A refrigerator's displacers are driven by a yoke with a steel rod at each end. We need the bush that guides the rear rod.

The rod is ground to 7.95 mm. It slides 25.4 mm each way, 72 times a minute, and presses sideways on the bush with up to 18 N. It should run 10,000 hours in dry, very pure helium near room temperature, where oil and grease are forbidden.

The bush sits in an aluminium housing. Its seat is a 12 mm bore, 13 mm deep, measured from the flat wall of the yoke's cavity. Behind that the hole narrows to 10.5 mm. The bush goes in from the cavity. At the end of each stroke the yoke comes within 1.3 mm of the wall, so nothing should stand proud of it.

We build 600 refrigerators a year with one such bush in each.

The bush runs dry for 10,000 hours, so I chose a bearing grade of PEEK filled with PTFE against the ground steel rod. The load is light: 18 N on 8 × 12 mm is 0.19 MPa. The mean speed is 2 × 25.4 × 72 / 60 = 61 mm/s, and the product of the two is 0.011 MPa m/s. The rod still covers about 2,200 km between services, and unfilled PEEK won't last that long: dry on steel it loses roughly 5 × 10⁻⁶ mm³ per N m, which at 0.19 MPa comes to about 2 mm, the whole wall. The filled grade wears roughly a tenth as fast, about 0.2 mm, and its wear in dry helium has to be tested.

The bore is 8 mm, which gives the 7.95 mm rod 0.05 mm of play. The outside is 11.95 mm, so the bush slips into its 12 mm seat with a thin film of epoxy and isn't squeezed onto the rod, as a press fit would do. Epoxy grips PTFE-filled PEEK poorly, so the outside is roughened with abrasive and degreased first; the film has only the rod's friction to hold, a few newtons. Bore and outside are machined in one chucking, which keeps them concentric.

It is 12 mm long in a 13 mm seat. Set flush with the cavity wall, it keeps the full 1.3 mm to the yoke and leaves 1 mm behind it. A 0.5 mm chamfer on the outer edge of one end leads it in.

The model, in build123d:

```python
"""Tail guide, of PTFE-filled bearing-grade PEEK."""

from build123d import *

PLAY = 0.05
BREAK = 0.5  # edge chamfer
ROD_D = 8
TAIL_GUIDE = (12, 12)
UP = (Align.CENTER, Align.CENTER, Align.MIN)


def disc(d, z0, z1, mode=Mode.ADD):
    with Locations((0, 0, min(z0, z1))):
        Cylinder(d / 2, abs(z1 - z0), align=UP, mode=mode)


def bore(d, z0, z1):
    disc(d, z0, z1, Mode.SUBTRACT)


def make_ring(inner, outer, length):
    with BuildPart() as p:
        disc(outer, 0, length)
        if inner:
            bore(inner, 0, length)
    return p.part


def rims(p, *circles):
    """The round edges at the given diameters and heights."""
    return [e for e in p.edges().filter_by(GeomType.CIRCLE) for d, z in circles
            if abs(2 * e.radius - d) < 0.001 and abs(e.arc_center.Z - z) < 0.001]


def guide(seat, length):
    with BuildPart() as p:
        add(make_ring(ROD_D, seat - PLAY, length))
        chamfer(rims(p, (seat - PLAY, length)), BREAK)
    return p.part


result = guide(*TAIL_GUIDE)
```
